Where a 24 mm cable bundle leaves the inside of a robot's lower arm, a rubber-lined clip holds it, and this part holds the clip. It sits on a cast ledge with two M5 threads 28 mm apart, for cap screws with 5 mm heads. Measured from their midpoint, the clip's M4 screw stands 4 mm along their line and 20 mm to one side. The bundle crosses the line roughly square, 16 mm along the other way, and passes above one M5 head. In the clip, its middle lies 13.3 mm above the clip's seat. The clip's screw reaches 6.4 mm below that seat, and nothing can be held from behind. Beyond the clip the bundle swings freely as the arm moves and pulls with up to 50 N; 400 pieces a year.

The clip must stand off the ledge, for the bundle to pass over a screw head and for the M4 screw to have room below. A laser-cut DC01 sheet, 1.5 mm thick with three bends, makes a foot, a riser and a deck 12 mm up.

At that height the bundle clears the M5 head by 6.8 mm, and the M4 screw ends 5.6 mm above the casting. The screw runs in a self-clinching nut, pressed into a 5.4 mm hole, so no spanner is needed behind.

The deck is 64 mm wide, which leaves room to turn the clip on its screw and aim the bundle. Towards the free side it folds down by 25° into a 15 mm apron. A swinging bundle then meets a rounded fold, not a cut edge.

A pull of 50 N, 24 mm above the foot, bends the foot's 52 mm wide fold with 50 × 24 / (52 × 1.5² / 6) = 62 MPa, which mild steel takes. Tumbling rounds the edges, and zinc keeps off rust.

The part in CadQuery (millimetres):

```python
"""Cable bracket. Its foot stands on z = 0, with the midpoint of the two M5 holes at x = 16, y = 20; the clip's screw is at x = 20, y = 0."""

import math
import cadquery as cq

CLEARANCE = {3: 3.4, 4: 4.5, 5: 5.5, 6: 6.6, 8: 9, 10: 11, 12: 13.5, 16: 18}


def polar(radius, angle, centre=(0, 0)):
    return centre[0] + radius * math.cos(math.radians(angle)), centre[1] + radius * math.sin(math.radians(angle))


CLINCH_NUT = ((5.4, 0.9), (7.9, 2))
BRACKET_SHEET, BRACKET_SPAN, BRACKET_DECK, BRACKET_RISER, BRACKET_CORNER = 1.5, (-26, 38), 12, 11, 3
BRACKET_APRON, BRACKET_FOOT = (-13, 15, 25), (-14, 27)  # where the apron starts, its length and angle; the foot's inner edge and its end
BRACKET_HOLES = [(2, 20), (30, 20)]
CLIP_SCREW = 20


def rounded(body, direction, corners, radius):
    """Round the edges that run in a direction through the given corners."""
    edges = [body.edges(direction).edges(cq.selectors.NearestToPointSelector(p)).val() for p in corners]
    return body.newObject(edges).fillet(radius)


def bracket_plan(front, step, back):
    """Seen from above: wide from the apron's edge to the step, then as narrow as the foot."""
    (left, right), inner = BRACKET_SPAN, BRACKET_FOOT[0]
    plan = (
        cq.Workplane("XY")
        .polyline([(left, front), (right, front), (right, back), (inner, back), (inner, step), (left, step)])
        .close()
        .extrude(BRACKET_DECK)
    )
    plan = rounded(plan, "|Z", [(right, back, 0)], 2 * BRACKET_CORNER)
    plan = rounded(plan, "|Z", [(inner, back, 0), (left, step, 0)], BRACKET_CORNER)
    return rounded(plan, "|Z", [(inner, step, 0)], 1)


sheet, (brow, apron, slope), toe = BRACKET_SHEET, BRACKET_APRON, BRACKET_FOOT[1]
lip, ceiling, back = polar(apron, 180 + slope, (brow, BRACKET_DECK)), BRACKET_DECK - sheet, BRACKET_RISER - sheet
inner_brow = brow + sheet * math.tan(math.radians(slope / 2))

folds = (
    cq.Workplane("YZ")
    .workplane(offset=BRACKET_SPAN[0])
    .polyline([
        (toe, 0), (toe, sheet), (BRACKET_RISER, sheet), (BRACKET_RISER, BRACKET_DECK), (brow, BRACKET_DECK), lip,
        polar(sheet, 270 + slope, lip), (inner_brow, ceiling), (back, ceiling), (back, 0),
    ])
    .close()
    .extrude(BRACKET_SPAN[1] - BRACKET_SPAN[0])
)
# outside and inside of the bends
folds = rounded(folds, "|X", [(0, BRACKET_RISER, BRACKET_DECK), (0, brow, BRACKET_DECK), (0, back, 0)], 2 * sheet)
folds = rounded(folds, "|X", [(0, BRACKET_RISER, sheet), (0, inner_brow, ceiling), (0, back, ceiling)], sheet)

result = (
    folds.intersect(bracket_plan(brow - apron, BRACKET_RISER - 3 * sheet, toe))
    .copyWorkplane(cq.Workplane("XY", origin=(0, 0, BRACKET_DECK)))
    .pushPoints(BRACKET_HOLES)
    .hole(CLEARANCE[5])
    .pushPoints([(CLIP_SCREW, 0)])
    .hole(CLINCH_NUT[0][0])
)
```
